One block, 300 a year, shares clean helium at up to 4 bar among four solenoid valves in an analytical instrument, and must add nothing to the gas. Each valve is 19 mm in diameter with an M5 stud 4 mm long that takes gas in through its middle and returns it 5.5 mm to the left of its axis, under the valve; the supply comes from the rear, the four outlets leave to the left, and a pressure transducer at the front reads the first outlet, all by M5 threads. With the middle of the valve row on the deck as datum, M4 nuts lie in the deck 8 mm to the right and 22 mm to the front and rear, a neighbour stands 23 mm to the right, and the row has 110 mm of length.

Stainless 316, milled and drilled, keeps the gas clean and holds M5 threads through repeated service. At 4 bar strength is no concern, so passages and screw heads set the size: 25 x 96 x 20 mm.

The valves stand 22 mm apart, which leaves 3 mm between their bodies. The two fixing screws sit beside the gaps, where their 7 mm heads clear the valves by 0.6 mm.

One 4.2 mm gallery runs the full length, 6 mm above the deck. It is drilled half from each end, so the drill wanders less; the rear end takes the supply and the front one a plug. Each valve's seat is drilled straight down into it. A 2 mm hole beside each stud brings the gas back to a side outlet 13 mm up, well above the gallery. The transducer's port joins the first of these holes from the front. Every passage is straight and opens to the outside, so it can be flushed clean.

The part in CadQuery (millimetres):

```python
"""Gas manifold. One gallery feeds four screw-in valves; each valve's outlet leaves at the side, and the first also to the pressure transducer."""

import cadquery as cq

PITCH = {3: 0.5, 4: 0.7, 5: 0.8, 6: 1, 8: 1.25, 10: 1.5}  # ISO coarse threads
CLEAR = {3: 3.4, 4: 4.5, 5: 5.5, 6: 6.6}  # clearance holes

MANIFOLD_SIZE = (25, 96, 20)
GAS_VALVE_Y = (-33, -11, 11, 33)
GAS_OUTLET = 5.5
MANIFOLD_OUTLETS = [(-y, MANIFOLD_SIZE[2] - 7) for y in GAS_VALVE_Y]  # on the left face, where x runs along -Y
MANIFOLD_ENDS = [(0, 6)]
MANIFOLD_GAUGE = [(-GAS_OUTLET, MANIFOLD_SIZE[2] - 7)]  # in line with the first outlet's hole
MANIFOLD_HOLES = [(8, -22), (8, 22)]


def tapped(body, places, d, depth):
    """Blind threads, drilled three pitches deeper."""
    return (
        body.pushPoints(places).hole(d, depth)
        .pushPoints(places).hole(d - PITCH[d], depth + 3 * PITCH[d])
    )


width, length, height = MANIFOLD_SIZE
seats = [(0, y) for y in GAS_VALVE_Y]

# Gallery, threaded at both ends
manifold = (
    cq.Workplane("XY")
    .box(width, length, height, centered=(True, True, False))
    .faces("<Y").workplane(origin=(0, 0, 0))
    .pushPoints(MANIFOLD_ENDS).hole(5 - PITCH[5], length)
    .pushPoints(MANIFOLD_ENDS).hole(5, 6)
    .faces(">Y").workplane(origin=(0, 0, 0))
    .pushPoints(MANIFOLD_ENDS).hole(5, 6)
)

# Valve seats, their outlets and the mounting holes
manifold = (
    manifold.faces(">Z").workplane(origin=(0, 0, 0))
    .pushPoints(seats).hole(5 - PITCH[5], height - 6)
    .pushPoints(seats).hole(5, 6)
    .pushPoints([(-GAS_OUTLET, y) for y in GAS_VALVE_Y]).hole(2, 7)
    .pushPoints(MANIFOLD_HOLES).hole(CLEAR[4], height)
)

# Side outlets
manifold = tapped(manifold.faces("<X").workplane(origin=(0, 0, 0)), MANIFOLD_OUTLETS, 5, 5)

# Pressure transducer
manifold = tapped(manifold.faces("<Y").workplane(origin=(0, 0, 0)), MANIFOLD_GAUGE, 5, 5)
manifold = manifold.pushPoints(MANIFOLD_GAUGE).hole(2, length / 2 + GAS_VALVE_Y[0])

result = manifold
```
